Body panel for the left rear of a street sweeper, round the wheel; 200 a year, with at most €5,000 for its tool. x is rearward from the axle, y outward from the centreline, z from the road.

The tyre is 410 mm across, centred at z 205, and its outer face is at y 565. Neighbouring panels have their skin at y 575; roof and tail panels end near y 469. The front seam, 3 mm wide, rises at x -305, curves at radius 298 round the corner (-305, 440) to (-63, 505), then turns at radius 24 and goes straight up. Frame faces at y 556 take 15 mm bonded collars at (90, 535), (0, 1145), (340, 1145) and (494, 340). A lamp housing, x -22 to 422 and z 817 to 1044 with 50 mm corners, and a sensor strip, x -19 to 421 and z 586 to 662 with a round rear end, are bonded in from behind. A sensor lead leaves rearward at y 503, z 408. Sun, rain, salt.

The tool limit rules out moulding a panel this size, so it is vacuum-formed in 4 mm ASA and trimmed on a router. With the skin at y 575, the inner face lies at 571 and the 15 mm collars just reach the frame.

The panel wraps round the top and the rear corner, in to y 472, and so closes the body up to the roof and tail panels. These returns lean 6° and start with a 42 mm radius, so the sheet comes off the tool sideways.

The wheel opening has a radius of 215 mm, 10 mm more than the tyre, so the wheel comes off with the panel in place. A flare stands 14 mm proud round it and stiffens the cut edge.

The lamp housing's window has 2.5 mm of play all round and the strip's 1 mm. An 8 mm hole passes the rear sensor's lead.

CAD program (FreeCAD, mm):

```python
"""Left quarter. The program's y runs to the right, so this panel lies at negative y."""

import math
import FreeCAD as App
import Part
from FreeCAD import Vector

HALF = 575  # half the body's width
WALL = 4
GAP = 3
DRAFT, EDGE_R = 6, 42  # the shoulder that runs round each flank
FLANK_TOP, FLANK_BOTTOM, FLANK_REAR, FLANK_FRONT = 1160, 146, 519, -1174
LEAN = 1.85  # the nose leans back
BROW_R, TAIL_R, HEEL_R = 225, 100, 166  # corners of the flank: front top, rear top, rear bottom
SHOULDER_Y = 472  # the side panels reach in to here
BELT_Z = 624
SEAM_X = -63
ARCH_SEAM = [(-305, 60), (-305, 440, 298), (SEAM_X, 505, 24)]
ARCH_R, FLARE_R, FLARE, FLARE_FOOT = 215, 227, 14, 192
STRIP_H = 76
SHORT_STRIP = (-19, 421)
POD_X = (-22, 422)
POD_Z = (817, 1044)
POD_R = 50
SONAR_Y = 503
REAR_SONAR_Z = 408
LEAD_HOLE = 8
AXLE_Z = 205
Z = Vector(0, 0, 1)


def left(p, y):
    """A point drawn in x and z, on the upright plane y to the left of the middle."""
    return Vector(p.x, -y, p.y)


def path(corners, y):
    """Closed wire of straights through the corners (u, v) or (u, v, radius), with the corners rounded."""
    points, stops = [Vector(*c[:2]) for c in corners], []
    for k, (p, corner) in enumerate(zip(points, corners)):
        if len(corner) < 3 or corner[2] <= 0:
            stops.append([left(p, y)])
            continue
        back, on = (points[k - 1] - p).normalize(), (points[(k + 1) % len(points)] - p).normalize()
        half, r = back.getAngle(on) / 2, corner[2]
        stop = [
            p + back * (r / math.tan(half)),
            p + (back + on).normalize() * (r / math.sin(half) - r),
            p + on * (r / math.tan(half)),
        ]
        stops.append([left(q, y) for q in stop])
    edges = []
    for stop, following in zip(stops, stops[1:] + stops[:1]):
        if len(stop) == 3:
            edges.append(Part.Arc(*stop).toShape())
        if (stop[-1] - following[0]).Length > 1e-6:
            edges.append(Part.LineSegment(stop[-1], following[0]).toShape())
    return Part.Wire(edges)


def turning(corners):
    """1 for corners that run anticlockwise, -1 for clockwise."""
    return 1 if sum(a[0] * b[1] - a[1] * b[0] for a, b in zip(corners, [*corners[1:], corners[0]])) > 0 else -1


def outline(corners, y):
    return path(corners[:: turning(corners)], y)


def moved_out(before, corner, after, by):
    """A corner of an anticlockwise outline, with both its sides moved outward."""
    a = (Vector(*corner[:2]) - Vector(*before[:2])).normalize()
    b = (Vector(*after[:2]) - Vector(*corner[:2])).normalize()
    p = Vector(*corner[:2]) + (a + b).cross(Z) * (by / (1 + a.dot(b)))
    r = 0
    if len(corner) > 2 and corner[2] > 0:
        r = corner[2] + (by if a.cross(b).z > 0 else -by)
    return p.x, p.y, r


def grown(corners, by):
    c = corners[:: turning(corners)]
    return [moved_out(c[k - 1], c[k], c[(k + 1) % len(c)], by) for k in range(len(c))]


def rect(us, vs, r=0):
    return [(us[0], vs[0], r), (us[1], vs[0], r), (us[1], vs[1], r), (us[0], vs[1], r)]


def slab(corners, y, depth):
    """Extrudes an outline to the left from the upright plane at y."""
    return Part.Face(outline(corners, y)).extrude(Vector(0, -depth, 0))


def mound(top, y, depth, draft, r, inset):
    """A drafted pad whose flat top lies in the plane at y, with an edge radius r; inset takes a wall off all round."""
    slope = math.radians(draft)
    spread = (r - inset + (depth - r) * math.sin(slope)) / math.cos(slope)
    top_spread = spread - (depth - inset) * math.tan(slope)
    pad = Part.makeLoft(
        [outline(grown(top, spread), y - depth), outline(grown(top, top_spread), y - inset)],
        True,
        True,
    )
    if r:
        rim = [e for e in pad.Edges if all(abs(v.Y + y - inset) < 1e-4 for v in e.Vertexes)]
        pad = pad.makeFillet(r - inset, rim)
    return pad


def front_x(z):
    return FLANK_FRONT - (FLANK_TOP - z) * math.tan(math.radians(LEAN))


FLANK = [
    (front_x(FLANK_BOTTOM), FLANK_BOTTOM, 40),
    (FLANK_REAR, FLANK_BOTTOM, HEEL_R),
    (FLANK_REAR, FLANK_TOP, TAIL_R),
    (FLANK_FRONT, FLANK_TOP, BROW_R),
]
POD_OUTLINE = rect(POD_X, POD_Z, POD_R)


def strip_outline(span):
    """Square toward the upright seam, round at the far end."""
    front, rear = (STRIP_H / 2 - 0.5, 5) if span[0] < SEAM_X - 100 else (5, STRIP_H / 2 - 0.5)
    low, high = BELT_Z - STRIP_H / 2, BELT_Z + STRIP_H / 2
    return [(span[0], low, front), (span[1], low, rear), (span[1], high, rear), (span[0], high, front)]


def flank_form(inset):
    return mound(FLANK, HALF, HALF - SHOULDER_Y + 30, DRAFT, EDGE_R, inset)


def arch(r, foot, foot_r=0):
    return [(-r, foot, foot_r), (r, foot, foot_r), (r, AXLE_Z + r, r), (-r, AXLE_Z + r, r)]


def quarter_form(inset):
    flare = mound(arch(FLARE_R, FLARE_FOOT, 10), HALF + FLARE, FLARE + inset + 0.2, 72, 0, inset)
    return flank_form(inset).fuse(flare).removeSplitter()


def shell(form, trim, y, depth, wall=WALL):
    """The wall of a form, trimmed to an outline as seen along the pull."""
    return slab(trim, y, depth).common(form(0)).cut(form(wall))


def strip_window(span):
    return slab(grown(strip_outline(span), 1), HALF - 20, 40)


def rear_sonar_way():
    return Part.makeCylinder(LEAD_HOLE / 2, 100, Vector(FLANK_REAR, -SONAR_Y, REAR_SONAR_Z), Vector(1, 0, 0))


def make_left_quarter():
    trim = grown([*ARCH_SEAM, (SEAM_X, 1300), (700, 1300), (700, 60)], -GAP / 2)
    quarter = shell(quarter_form, trim, SHOULDER_Y, 200)
    quarter = quarter.cut(slab(arch(ARCH_R, 0), SHOULDER_Y, 200))
    quarter = quarter.cut(strip_window(SHORT_STRIP))
    quarter = quarter.cut(slab(grown(POD_OUTLINE, 2.5), HALF - 20, 40))
    quarter = quarter.cut(rear_sonar_way())
    return quarter.removeSplitter()


result = make_left_quarter()
Part.show(result)
```
